- Sits between gear and motor in a robot joint. Holds the motor shaft's front bearing and keeps gear grease off the motor.
- Datum: the back face of the gear's toothed ring, heights toward the motor.
- Toothed ring: Ø84.96; a Ø66.98 pilot stands 2 mm proud. Sixteen M4 screws on Ø75 go through this part and the ring into the gear's case; heads Ø7 × 4.
- Bearing 25 × 37 × 7, front face at 7; it takes the gear's thrust toward the gear.
- Shaft seal 24 × 32 × 4, front at 2.2.
- Housing bore round it: Ø85.
- Motor windings start at 9.5, Ø66 to Ø81; the rotor's Ø53 hollow starts at 13.
- 3,000 rpm, warm grease; 1,500 a year.

What matters here is that bearing, seal and toothed ring share one axis. So the part is turned in 6061, with a Ø67 recess that fits over the ring's pilot. The recess is 2.2 mm deep for a 2 mm pilot, so the flange seats on its outer face.

Its outside is Ø84.5, clear of the housing: the toothed ring alone centres the unit there. Under the screws it is 4.5 mm thick, which puts the heads at 8.5 mm, 1 mm short of the windings.

The bearing sits in a Ø46 hub with a 4.5 mm wall. The hub ends at 14 mm, 1 mm inside the rotor's hollow, with 3.5 mm free all round. A shoulder between the Ø37 seat and the Ø32 seal bore takes the thrust. The seal goes in from the grease side, past a chamfer. Sixteen 4.5 mm holes finish the part.

The part in build123d (millimetres):

```python
"""Large front flange. +z points to the motor, and the back face of the toothed ring is at z = -4: add 4 to z for the brief's heights."""

from math import cos, hypot, radians, sin
from build123d import *

LEAD_IN, THREAD_RELIEF = 0.5, 2
CLEAR = {2: 2.4, 2.5: 2.9, 3: 3.4, 4: 4.5, 5: 5.5, 6: 6.6, 8: 9}
BOARD = 1.6
LINING = 0.5
READ_HEAD = 1.5
READ_GAP = 0.5
BRAKE_SHIM = 0.5
PIN_LIFT = 0.7
CASE_FLANGE = 3
CASE_PLAY = 0.5
FRONT_HUB = 4.5
SEAM_GAP = 0.5


def stacked(s):
    """Works out the heights of a joint's pieces from its sizes."""
    s.band = s.front - s.output
    s.link_screw_at = s.band / 2
    s.front_bearing = s.hub_top - s.bearing_width
    s.rear_shim = s.rear_bearing + s.bearing_width
    s.socket_floor = s.output + s.spigot + SEAM_GAP
    s.pilot_end = s.roller_front + s.pilot
    s.tube_front = s.socket_floor - s.nut - 1
    s.tube_thread = s.socket_floor + THREAD_RELIEF
    s.roller_seat = s.roller_front + s.roller_screw + 0.5
    s.gear_front = s.gear_back - s.gear_width
    s.case_seat = s.roller_back + CASE_FLANGE
    s.case_pilot_d = s.roller_circle + 8
    s.ring_back = s.gear_back - s.gear_pilot
    s.gear_seat = s.ring_back + s.front_rim
    s.gear_room = s.gear_seat + s.gear_screw + 0.5
    s.seal_z = s.gear_back + 0.2
    s.stack_back = s.stack_front + s.stack
    s.star_z = s.deck + 0.5 + s.star + LINING
    s.plate_z = s.star_z + s.star + LINING
    s.spring_top = s.plate_z + s.plate + s.spring_fitted
    s.clip_z = s.spring_top + BRAKE_SHIM
    s.catch_z = s.star_z + s.star + PIN_LIFT
    s.coil_z = s.catch_z + s.star + 0.8
    s.stroke = s.star + 1
    s.foot_at = s.stator_d / 2 + 3.5
    s.board_z = s.deck + s.post
    s.ring_top = s.board_z - READ_HEAD - READ_GAP
    s.shaft_end = s.ring_top - s.ring - 0.5
    s.ring_screw_z = (s.clip_z + s.clip + s.shaft_end) / 2
    s.board_top = s.board_z + BOARD
    s.well = s.deck + s.standoff
    return s


@stacked
class Large:
    """J1 to J3."""
    name, d, port_d = "Large", 120, 116
    port, output, front, crown = 70, -70.5, -63, 80
    seam, slant = 47, 15  # where the cap's seam crosses the axis, and its angle
    blend, crotch = 20, 4
    cap_wall, cap_chamfer, bead = 2.5, 5, 5
    spigot_d, spigot_bore, spigot = 98, 82, 8
    link_screw, link_screws, link_screw_length, link_seat, scallop = 4, 12, 10, 52, 12.5
    link_dowel, link_dowel_length, link_dowel_angles = 4, 10, (0, 150)  # a link goes on one way only
    rim_d, web_d, web, pilot_d, pilot, mouth_d, ring_seat_d = 112.5, 103, -55, 32, 3.5, 108, 115  # output flange
    hollow, hollow_chamfer, channel, channel_width = 50, 19, 46, 26  # cable way in the port
    bay_width, bay_height, bay_z, bay_from, bay_to = 96, 62, 11, 47.5, 64  # oval room for the bus's slack loop
    chamber_d, floor = 110, 30  # under the cap
    roller_bore, roller_circle, roller_d, roller_front, roller_back = 20, 70, 106, -52, -36
    roller_pcd, roller_screw, roller_screws, roller_screw_length = 96, 4, 12, 25
    out_pcd, out_screw, out_screws, out_screw_length, dowel, dowel_length = 52, 6, 8, 20, 5, 16
    cup_d, cup_boss_d, cup_bore, cup_boss, cup_pilot = 62, 40, 20, 5, 2.5
    cup_dowel, cup_dowel_length, cup_dowel_pcd = 4, 10, 34
    cup_pcd, cup_screw, cup_screws, cup_screw_length, clamp = 30, 6, 8, 16, 2
    gear_d, gear_back, gear_width, gear_pilot_d, gear_pilot, front_rim = 85, -2, 10, 67, 2, 4.5
    gear_pcd, gear_screw, gear_screws, gear_screw_length = 75, 4, 16, 20
    seal_d, inner_seal_d, seal_width = 32, 27, 4
    bearing, shaft_d, race_d, shoulder_d, bearing_d, bearing_width = "6805", 25, 28.8, 33, 37, 7
    hub_top, stack_front, rotor_seat, rear_bearing, deck = 10, 9, 13, 30, 39
    # The rated 1.75 N m ask 15 kPa of the air gap, which a shut motor gives without end
    stator_d, stator_bore, stack, turns, yoke, groove_bore = 85, 64, 19, 3.5, 5, 52
    rotor_bore, collar_d, nose_d, shaft_bore = 30, 28, 24, 20.5
    tube_d, tube_seat, tube_bore, bush_d, mouth_bore = 19, 18, 14, 21, 12.5
    tube_pitch, nut_flats, nut = 1, 24, 4
    rear_d, rear_pcd, post_pcd, board_pcd, lead_at = 104, 96, 97, 94, 34
    star_d, star_root, star, spoke, pin_d, catch_d, pin_at = 49, 41, 2, 3, 4, 9, 27
    lining_d, plate, flats = 40, 1.2, 24
    # The star slips at 2.9 N m, 290 at the joint: twice the weight on J2, and under the 369 that the gear bears in a stop
    spring_d, spring_strip, spring_free, spring_fitted, spring_force = 39.6, 0.6, 1.55, 0.8, 223
    clip_groove, clip = 23.9, 1.2  # DIN 471
    inner_ring_d, outer_ring_d, ring, ring_screw = 29, 40, 3, 2.5  # encoders
    coil, coil_height = 12, 20  # brake solenoid
    board_d, post, standoff, clip_angle, bundle = 104, 19.5, 33, 205, 5.8
    size, motor, rated, peak = 25, "1.75 N m 9.8 A 550 W", 140, 200
    grams = dict(stator=390, rotor=200, ring=200, cup=80, cam=160, outer=530, inner=440, coil=20, pin=7)


def corners(points):
    """An outline of (r, z) points; a third number is the chamfer of that corner."""
    out = []
    for before, here, after in zip(points[-1:] + points[:-1], points, points[1:] + points[:1]):
        if len(here) == 2:
            out.append(here)
            continue
        for other in (before, after):
            share = here[2] / hypot(other[0] - here[0], other[1] - here[1])
            out.append((here[0] + (other[0] - here[0]) * share, here[1] + (other[1] - here[1]) * share))
    return out


def section(points, plane=Plane.XZ):
    """The half section of a turned piece."""
    with BuildSketch(plane) as sketch:
        with BuildLine():
            Polyline(*corners(points), close=True)
        make_face()
    return sketch.sketch


def polar(r, angle, *z):
    return (r * cos(radians(angle)), r * sin(radians(angle)), *z)


def circle_of(count):
    """The angles of a screw circle, half a pitch off the x axis."""
    return [(k + 0.5) * 360 / count for k in range(count)]


def rod(d, z0, z1, at=((0, 0),), plane=Plane.XY, mode=Mode.ADD):
    with BuildSketch(plane.offset(z0)) as sketch:
        with Locations(*at):
            Circle(d / 2)
    extrude(sketch.sketch, z1 - z0, mode=mode)


def bore(d, z0, z1, at=((0, 0),), plane=Plane.XY):
    rod(d, z0, z1, at, plane, Mode.SUBTRACT)


def on_circle(pcd, angles):
    return [polar(pcd / 2, a) for a in (circle_of(angles) if isinstance(angles, int) else angles)]


def front_flange_points(s):
    """Centred on the toothed ring, it carries the shaft's seal and front bearing."""
    r, pilot, hub = (s.gear_d - CASE_PLAY) / 2, s.gear_pilot_d / 2, s.bearing_d / 2 + FRONT_HUB
    return [(s.seal_d / 2, s.seal_z, LEAD_IN), (pilot, s.seal_z), (pilot, s.ring_back, 0.3), (r, s.ring_back, 0.3), (r, s.gear_seat, 0.3), (hub, s.gear_seat),
            (hub, s.hub_top, LEAD_IN), (s.bearing_d / 2, s.hub_top, LEAD_IN), (s.bearing_d / 2, s.front_bearing), (s.seal_d / 2, s.front_bearing)]


s = Large

with BuildPart() as part:
    revolve(section(front_flange_points(s)), Axis.Z)
    bore(CLEAR[s.gear_screw], s.ring_back, s.gear_seat, on_circle(s.gear_pcd, s.gear_screws))

result = part.part
```
